The thumb of a prosthetic hand has one driven joint. This link encloses its motor and carries the thumb's tip, which is fixed at a slight bend. Datum: knuckle axis, along x; z along the link, y to the back.

- Motor: 10 mm across, axis at y = 15, ending at z = 32.5; solder tags and a wire pair beside it, 32° to the -x side of straight forward. The pair comes up through a notch in the bracket plate's -x edge, at y = 8.4 to 11.2.
- Gear bracket: flat plate with its top at z = 4.8, 15 mm wide. M1.6 threads in it at x = ±3.55, y = 4.4. Two tabs, 4 mm wide, rise behind the motor to z = 9.4, 40° either side of straight back, outside at 6.4 mm from the motor's axis, each with an M1.6 thread at z = 7.8.
- Tip: starts at y = 13.5, z = 46, bent 10° forward; its own y and z count from there. Its socket is 6.5 x 8.6 mm (y = -4.7 to 3.9) for 9.3 mm, then 6.5 x 7.2 (y = -3.3 to 3.9) to 22.3 mm. Two 2 mm pins cross it at (y, z) = (1.4, 6) and (-2.8, 6.4), and two 2 mm screws at (-0.8, 14.2) and (-0.8, 19.1). Round its start a boss 10 mm across lies on each side of the link, from x = ±4.4 outward.
- Load: 15 N at a pad 36 mm beyond the bend; pushes from behind.
- 300 a year.

A motor tube that narrows, bends and ends in a solid tongue is awkward to mill and dear to mould for 300 a year. PA12 powder prints it whole, light and electrically insulating.

The bore round the motor is 10.2 mm wide and 10.7 from front to back, so that a loaded link can bend without pressing on the motor. A groove beside it takes the wire pair. The walls come down to 0.85 mm at the shallow panels in the sides.

The flange at the root is 5.5 mm high and held four ways. The two front screws resist a grip, which lifts the front. Two pads reach over the bracket's tabs, and their screws resist a push from behind.

The tongue is 6.4 mm wide and 8.4 deep where the load is greatest, then 7 deep out to 22 mm. At the two pin holes 15 N x 30 mm gives about 10 MPa, well within what the nylon bears.

CAD program (build123d, mm):

```python
"""Thumb link."""

import math
from bisect import bisect
from itertools import accumulate
from build123d import *

CUT, KEEP = Mode.SUBTRACT, Mode.INTERSECT
LINK_LENGTH = {"little": 36.5, "ring": 42.5, "middle": 46, "index": 46, "thumb": 46}
TIP_LEAN = 10
GAP = 0.3
BOND = 0.03  # play between each tab and its pad, which the tab's screw takes up
MODULE = 0.7
WHEEL_TEETH = 25
WORM_D = 9.5
WORM_PITCH_D = WORM_D - 2 * MODULE
CENTRES = (WORM_PITCH_D + MODULE * WHEEL_TEETH) / 2
STUB_FROM = 9.8
MITRE_BACK = 5.2
MITRE_GAP = 0.1
MOTOR_D = 10
BARE_MOTOR_L = 24
MOTOR_HEAD_L = 16
MOTOR_CAP_L = 2.5
MOTOR_L = BARE_MOTOR_L + MOTOR_HEAD_L
DIGIT_W = 15
MOTOR_Y, MOTOR_Z = STUB_FROM + MITRE_BACK, MITRE_BACK + MITRE_GAP - CENTRES
PLATE_Z, PLATE_T, PLATE_NOTCH = 4, 0.8, (8.4, 11.2)
PLATE_TOP = PLATE_Z + PLATE_T
LINK_BACK, FLANGE_FRONT, FLANGE_TOP = 22.3, 2.8, 10.3
LINK_SCREWS, LINK_SCREW_Z = ((-3.55, 4.4), (3.55, 4.4)), 8.8
TAB_ANGLES, TAB_W, TAB_R, TAB_TOP = (50, 130), 4, 6.4, 9.4  # two tabs of the bracket rise into the flange behind the motor
TAB_SCREW_Z = 7.8
TAB_PAD_W = 5.6
TAB_PAD_R = 7.7
MOTOR_FLOAT = 0.25  # more room before and behind the motor, so that a loaded link bends clear of it
LEAD_WAY_ANGLE, LEAD_WAY_R = 32, 5.7  # the groove for the motor's pair
JOINT_Y = 13.5
TONGUE_W = 8.6
JOINT_PIN_D = 2
THUMB_PANEL = (5.4, 17, 32)
THUMB_PANEL_X = 5.95
FORK_END = 9
TANG_W = 6.4
TANG_Y = (-3.2, 3.8)
THUMB_TANG_Y = (-4.6, 3.8)
THUMB_TANG_END = 22
TIP_SCREWS = ((-0.8, 14.2), (-0.8, 19.1))
THUMB_PINS, THUMB_BOSS_R = ((1.4, 6), (-2.8, 6.4)), 5
LINK_ROOT_ROWS = [(FLANGE_TOP - 1, -7.35, 7.35, 5.8, 22.15, MOTOR_Y, 2.4, 2), (13, -6.75, 6.75, 6.8, 22.05, MOTOR_Y, 2.4, 2), (18, -6.5, 6.5, 7.1, 21.9, MOTOR_Y, 2.4, 2)]
LEAD_WAY = Pos(0, MOTOR_Y) * Rot(0, 0, -LEAD_WAY_ANGLE) * Pos(0, -LEAD_WAY_R)  # in a link
ACROSS = Rot(0, 90, 0)
TAB_SCREWS = [Pos(0, MOTOR_Y, TAB_SCREW_Z) * Rot(0, 0, angle) * Pos(TAB_PAD_R, 0, 0) * ACROSS for angle in TAB_ANGLES]  # in a link


def polar(r, degrees):
    return r * math.cos(math.radians(degrees)), r * math.sin(math.radians(degrees))


def both(width, middle=0):
    return middle - width / 2, middle + width / 2


def figure(corners):
    """A sketch through corners (u, v) or (u, v, radius)."""
    turn = sum(a[0] * b[1] - a[1] * b[0] for a, b in zip(corners, [*corners[1:], corners[0]]))
    with BuildSketch() as sketch:
        Polygon(*[tuple(c[:2]) for c in corners][:: 1 if turn > 0 else -1], align=None)
        for corner in corners:
            if len(corner) > 2:
                fillet(sketch.vertices().sort_by_distance((*corner[:2], 0))[0], corner[2])
    return sketch.sketch


def oblong(us, vs, radius=0):
    return figure([(u, v, radius)[: 3 if radius else 2] for u, v in ((us[0], vs[0]), (us[1], vs[0]), (us[1], vs[1]), (us[0], vs[1]))])


def disc(d, *centres):
    with BuildSketch() as sketch:
        with Locations(*(centres or [(0, 0)])):
            Circle(d / 2)
    return sketch.sketch


def along(axis, span, sketch, mode=Mode.ADD, frame=Location()):
    """Extrudes a sketch over a span of an axis. The sketch lies in (y, z) for x, (x, z) for y and (x, y) for z."""
    low, high = sorted(span)
    plane = {"x": Plane.YZ.offset(low), "y": Plane.XZ.offset(-high), "z": Plane.XY.offset(low)}[axis]
    place = frame * plane.location
    return extrude(sketch.moved(place), high - low, dir=Plane(place).z_dir, mode=mode)


def turned(profile, mode=Mode.ADD, frame=Location()):
    """Revolves (r, z) corners about the frame's z."""
    return revolve(figure(profile).moved(frame * Plane.XZ.location), Axis(frame), mode=mode)


def countersunk(frame, head_d, hole_d, depth):
    """A 90 degree countersunk hole, from the frame's origin down its z."""
    turned([(0, 2), (head_d / 2, 2), (head_d / 2, 0), (hole_d / 2, (hole_d - head_d) / 2), (hole_d / 2, -depth), (0, -depth)], CUT, frame)


def blend(rows, z):
    """The row at z, on curves that pass through the given rows and never overshoot them."""
    rates = [[(v - u) / (b[0] - a[0]) for u, v in zip(a, b)] for a, b in zip(rows, rows[1:])]
    slopes = [rates[0], *([2 * p * q / (p + q) if p * q > 0 else 0 for p, q in zip(a, b)] for a, b in zip(rates, rates[1:])), rates[-1]]
    k = min(max(bisect([r[0] for r in rows], z) - 1, 0), len(rows) - 2)
    h = rows[k + 1][0] - rows[k][0]
    t = (z - rows[k][0]) / h
    return [(1 + 2 * t) * (1 - t) ** 2 * a + t * (1 - t) ** 2 * h * p + t * t * (3 - 2 * t) * b + t * t * (t - 1) * h * q
            for a, b, p, q in zip(rows[k], rows[k + 1], slopes[k], slopes[k + 1])]


def section(z, x0, x1, y0, y1, mid, front, back, count):
    """Points round a row's outline, count to a quarter. Fullness 2 is an ellipse, 6 nearly square."""
    points = []
    for sx, reach, power, order in ((1, y0, front, -1), (1, y1, back, 1), (-1, y1, back, -1), (-1, y0, front, 1)):
        rays = [polar(1, k / 2) for k in range(181)][::order]
        sizes = [(abs(c) ** power + abs(s) ** power) ** (-1 / power) for c, s in rays]
        fine = [Vector((x0 + x1) / 2 + sx * (x1 - x0) / 2 * c * r, mid + (reach - mid) * s * r, z) for (c, s), r in zip(rays, sizes)]
        run = [0, *accumulate((b - a).length for a, b in zip(fine, fine[1:]))]
        for length in (run[-1] * k / count for k in range(count)):
            i = bisect(run, length) - 1
            points.append(fine[i] + (fine[i + 1] - fine[i]) * ((length - run[i]) / (run[i + 1] - run[i])))
    return points


def sculpt(rows, step, wall=0, count=6, relief=None):
    """A smooth solid through rows; with wall, the room inside it. relief(x, z) sinks its back by so many mm."""
    wires, steps = [], round((rows[-1][0] - rows[0][0]) / step)
    for k in range(steps + 1):
        z, x0, x1, y0, y1, mid, front, back = blend(rows, rows[0][0] + (rows[-1][0] - rows[0][0]) * k / steps)
        points = section(z, x0 + wall, x1 - wall, y0 + wall, y1 - wall, mid, front, back, count)
        if relief:
            points = [Vector(p.X, p.Y - relief(p.X, z) * (max(p.Y - mid, 0) / (y1 - mid)), z) for p in points]
        wires.append(Wire([Edge.make_spline(points, periodic=True, parameters=list(range(len(points) + 1)))]))
    return Solid.make_loft(wires)


def arch(width, front, back):
    """A digit's section: square in front, half round behind."""
    with BuildSketch() as sketch:
        add(disc(width, (0, back - width / 2)))
        add(oblong(both(2 * width), (back - 2 * width, back - width / 2)), mode=CUT)
        add(oblong(both(width), (front, back - width / 2)))
    return sketch.sketch


def tabs(width, rim):
    """Spokes behind the motor's axis, out to a rim of (r, z) corners."""
    ends, motor = (rim[0][1], rim[-1][1]), Pos(0, MOTOR_Y)
    with BuildPart(mode=Mode.PRIVATE) as spokes:
        for angle in TAB_ANGLES:
            along("z", ends, oblong((MOTOR_D / 2 - 1.5, MOTOR_D), both(width)), frame=motor * Rot(0, 0, angle))
        turned([(0, ends[0]), *rim, (0, ends[1])], KEEP, motor * Rot(0, 0, -90))
    return spokes.part


def tang(ys, room=0):
    """The section that a tip is screwed onto; the screws draw the tip against its +x side."""
    return oblong((-TANG_W / 2 - room, TANG_W / 2), (ys[0] - room, ys[1] + room), 1.5)


def motor_bore():
    with BuildSketch() as sketch:
        with Locations((0, MOTOR_Y)):
            SlotCenterToCenter(2 * MOTOR_FLOAT, MOTOR_D + 0.2, 90)
    return sketch.sketch


def motor_room():
    """The motor's bore in a first link, and the groove for its pair."""
    along("z", (PLATE_TOP, MOTOR_Z + MOTOR_L + 0.2), disc(MOTOR_D, (0, MOTOR_Y)), CUT)
    along("z", (PLATE_TOP, MOTOR_Z + MOTOR_L - MOTOR_CAP_L + GAP), motor_bore(), CUT)
    along("z", (PLATE_TOP, MOTOR_Z + MOTOR_L), oblong(both(2.1), (-0.75, 1.5), 0.6), CUT, LEAD_WAY)
    along("y", PLATE_NOTCH, figure([(-6.6, PLATE_TOP), (-6.3, PLATE_TOP + 2), (-3.4, FLANGE_TOP + 1.5), (-2.4, FLANGE_TOP + 1.5), (-2.4, PLATE_TOP)]), CUT)


def link_body(length, last_row):
    """Flange and tube of a first link."""
    rows = [*LINK_ROOT_ROWS, (length - 6, -6, 6, 7.5, 21.3, MOTOR_Y, 2.6, 2.1), last_row]
    with BuildPart() as link:
        along("z", (PLATE_TOP, FLANGE_TOP), arch(DIGIT_W, FLANGE_FRONT, LINK_BACK))
        fillet(link.edges().filter_by(Axis.Z).group_by(Axis.Y)[0], 2.5)
        fillet(link.edges().group_by(Axis.Z)[-1], 0.7)
        add(sculpt(rows, 4))
        # The front screws hold the flange down in a grip, and the tabs against a push on the back: 50 N at the bend put 60 N on each tab's screw.
        add(tabs(TAB_PAD_W, [(TAB_PAD_R, PLATE_TOP), (TAB_PAD_R, FLANGE_TOP + GAP, 0.9)]))
        add(tabs(TAB_W + GAP, [(TAB_R + GAP, PLATE_TOP), (TAB_R + BOND, PLATE_TOP + 0.8), (TAB_R + BOND, TAB_TOP + GAP)]), mode=CUT)
        for place in TAB_SCREWS:
            countersunk(place, 3, 1.8, 2)
        along("z", (PLATE_TOP, FLANGE_TOP), disc(1.8, *LINK_SCREWS), CUT)
        for x, y in LINK_SCREWS:
            along("z", (LINK_SCREW_Z, FLANGE_TOP + 1), oblong(both(3.4, x), (0, y + 1.7), 1.6), CUT)
    return link.part


length = LINK_LENGTH["thumb"]
joint = Pos(0, JOINT_Y, length) * Rot(TIP_LEAN, 0, 0)
with BuildPart() as link:
    add(link_body(length, (length + 2, -6.2, 6.2, 6.5, 21, JOINT_Y + 0.5, 2.6, 2.4)))
    along("z", (0, 5), disc(30), CUT, joint)
    motor_room()
    for side in (-1, 1):
        along("x", (side * TONGUE_W / 2, side * DIGIT_W), disc(2 * THUMB_BOSS_R + GAP), CUT, joint)
        along("x", (side * THUMB_PANEL_X, side * DIGIT_W), oblong(both(THUMB_PANEL[0], MOTOR_Y), THUMB_PANEL[1:], 2.6), CUT)
    along("z", (0, FORK_END), tang(THUMB_TANG_Y), frame=joint)
    along("z", (FORK_END, THUMB_TANG_END), tang(TANG_Y), frame=joint)
    along("x", both(DIGIT_W), disc(JOINT_PIN_D, *THUMB_PINS), CUT, joint)
    along("x", both(DIGIT_W), disc(1.6, *TIP_SCREWS), CUT, joint)

result = link.part
```
